- Seals the glass of an outdoor floodlight to IP65, and masks the edge of the reflector behind it.
- Datum: the back face of the glass, which is 200 x 146 x 3 mm with 6 mm corners.
- Behind it, the housing's rim lies 2 mm away. The rim has a groove 3.8 mm wide at its mouth and 2 mm deep, on a 194 x 140 mm centre line with 8 mm corners. Its sides lean in by 5° and its floor corners are rounded to 0.8 mm.
- A frame presses the glass back to a fixed stop; allow 0.5 mm of error either way.
- Screw bosses leave 203 x 149 mm of room round the glass.
- The frame's window shows 190 x 136 mm. The reflector's 177 x 123 mm must stay clear.
- The glass must be centred without a jig.
- Frost to about 90 °C.
- 50,000 a year.

Soft silicone, 30 Shore A, keeps its spring from frost to 90 °C and seals without a heavy load on the glass.

Glass to groove floor is 4 mm. The bead, with the lip above it, is 5 mm high when free, so it is squeezed by 20%. An error of 0.5 mm either way keeps the squeeze between 10 and 30%. The bead is 1.9 mm wide at the lip, in the 3.8 mm groove. With the glass in its true place this leaves it room to bulge: its section of 6.0 mm² has 8.9 mm² to fill, counting the 0.5 mm gap between lip and rim. With the glass 0.5 mm too far back, that gap is gone and the bead fills 85% of the groove's 7.0 mm². A bead 2.2 mm wide would then fill all of it and push hard on the glass.

A flat lip, 1.5 mm thick, runs inwards under the glass to a 177 x 123 mm opening. It shows as a black band and hides the reflector's edge. Outside, a rim 1 mm wide stands 1.5 mm up the glass and centres it.

The seal is compression moulded. The mould parts at the back of the lip, so no flash lies on the sealing end of the bead.

CAD program (FreeCAD, mm):

```python
"""Seal. The pane lies in its rim, on the flat black lip. Drawn free: the bead is squeezed by a fifth in its groove.

Z points forward, out of the lamp; the back face of the glass is at z = 33.
"""

import math

import FreeCAD as App
import Part
from FreeCAD import Vector

DRAFT = 1
HEAD_W = 222
HEAD_H = 168
APERTURE = (22.5, 9)
PANE, PANE_Z, PANE_T = (11, 6), 33, 3
LIP_T = 1.5
SEAL_RIM = 1
BEAD_W = 1.9
BEAD_H = 5
GROOVE = (14, 8)
LIP_Z = PANE_Z - LIP_T


def outline(shape, z, grow=0):
    """A rounded rectangle at height z, grown all round. Its shape is (inset from the lamp's 222 x 168 outline, corner radius)."""
    inset, radius = shape
    width = HEAD_W - 2 * (inset + radius)
    height = HEAD_H - 2 * (inset + radius)
    core = Part.makePlane(width, height, Vector(-width / 2, -height / 2, z))
    return core.makeOffset2D(radius + grow)


def make_bead():
    """A drafted ring with a rounded end, along the seal's groove, BEAD_W wide at the lip."""
    slope = math.tan(math.radians(2 * DRAFT))
    z = PANE_Z - BEAD_H
    half_width = BEAD_W / 2 - (LIP_Z - z) * slope
    height = BEAD_H - LIP_T / 2  # the root runs into the middle of the lip
    root = half_width + height * slope

    # the section stands at the corner radius from the z axis
    inset, radius = GROOVE
    section = Part.Face(Part.makePolygon([
        Vector(radius - half_width, 0, z),
        Vector(radius + half_width, 0, z),
        Vector(radius + root, 0, z + height),
        Vector(radius - root, 0, z + height),
        Vector(radius - half_width, 0, z),
    ]))

    # four corners, each with the straight side that leads to it
    x = HEAD_W / 2 - inset - radius
    y = HEAD_H / 2 - inset - radius
    pieces = []
    for angle, cx, cy, length in (
        (0, x, y, 2 * y),
        (90, -x, y, 2 * x),
        (180, -x, -y, 2 * y),
        (270, x, -y, 2 * x),
    ):
        corner = section.revolve(Vector(0, 0, 0), Vector(0, 0, 1), 90)
        side = section.extrude(Vector(0, -length, 0))
        for piece in (corner, side):
            piece.Placement = App.Placement(
                Vector(cx, cy, 0), App.Rotation(Vector(0, 0, 1), angle)
            )
            pieces.append(piece)

    ring = pieces[0].multiFuse(pieces[1:]).removeSplitter().Solids[0]
    end = min(ring.Faces, key=lambda face: face.CenterOfMass.z)
    return ring.makeFillet(0.8, end.Edges)


def make_pane():
    return outline(PANE, PANE_Z).extrude(Vector(0, 0, PANE_T))


seal = (
    outline(PANE, LIP_Z, SEAL_RIM)
    .extrude(Vector(0, 0, 2 * LIP_T))
    .cut(make_pane())
    .cut(outline(APERTURE, LIP_Z).extrude(Vector(0, 0, LIP_T)))
    .fuse(make_bead())
    .removeSplitter()
)

result = seal
Part.show(result)
```
